The laser scanner of a transport robot must look out ahead of the shelf that carries the electronics, and this part holds it there steadily enough for a level view over 10 m while the robot rolls over sills. With y counted to the back from the axle's middle, the shelf's front edge is at −190 mm and has M4 threads at x = ±20, y = −158 and −178 mm; the scanner weighs 0.22 kg, has a 60 × 60 mm case centred at y = −236 mm with M4 threads underneath on a 40 × 40 mm pattern, and its cables leave toward the back, while a liner 41 mm above the shelf limits the height at the sides. The yearly need is 100.

The scanner's middle hangs 46 mm ahead of the shelf, so stiffness matters here, not strength. I fold a channel from 2 mm 5052-H32: 72 mm wide, 118 mm long, with flanges 16 mm high.

The flanges raise the section's second moment from 48 mm⁴ for a flat strip to about 3,500 mm⁴, some 70 times. They leave 4 mm on each side of the scanner's case and stay well under the liner. Both ends are open, so the cables run straight back.

Eight equal 4.5 mm holes do the rest. Four take screws from above into the shelf. The other four lie wholly ahead of the shelf's edge, so the scanner can be screwed on from below. The front end is flush with the case.

CAD program (OpenSCAD, mm):

```openscad
// Scanner bracket.

$fn = 96;
eps = 0.01;

SIDES = [1, -1];
CLEAR = 4.5;  // M4 clearance hole, ISO 273 medium

THIN = 2;
BEND_R = 2;
SCANNER_Y = -236;
SCANNER_BODY = 60;
SCANNER_HOLES = 40;
BRACKET_SCREWS = [for (s = SIDES, y = [-178, -158]) [s * 20, y]];

bracket_front = SCANNER_Y - SCANNER_BODY / 2;
bracket_back = BRACKET_SCREWS[1][1] + 10;

function grid(centre, dx, dy) =
    [for (i = SIDES, j = SIDES) centre + [i * dx / 2, j * dy / 2]];

// A rectangle that stands on y = 0, with its lower corners rounded.
module trough(width, height, r) {
    hull() {
        for (s = SIDES)
            translate([s * (width / 2 - r), r])
                circle(r);
        translate([-width / 2, r])
            square([width, height - r]);
    }
}

// A U that stands on y = 0, by its outer sizes.
module channel(thickness, width, height) {
    difference() {
        trough(width, height, BEND_R + thickness);
        translate([0, thickness])
            trough(width - 2 * thickness, height - thickness + eps, BEND_R);
    }
}

// Holes of one diameter through the base of the channel.
module pattern(d, points) {
    for (p = points)
        translate([p[0], p[1], -eps])
            cylinder(d = d, h = THIN + 2 * eps);
}

difference() {
    translate([0, bracket_back, 0])
        rotate([90, 0, 0])
            linear_extrude(bracket_back - bracket_front)
                channel(THIN, SCANNER_BODY + 12, 16);
    pattern(CLEAR, concat(BRACKET_SCREWS, grid([0, SCANNER_Y], SCANNER_HOLES, SCANNER_HOLES)));
}
```
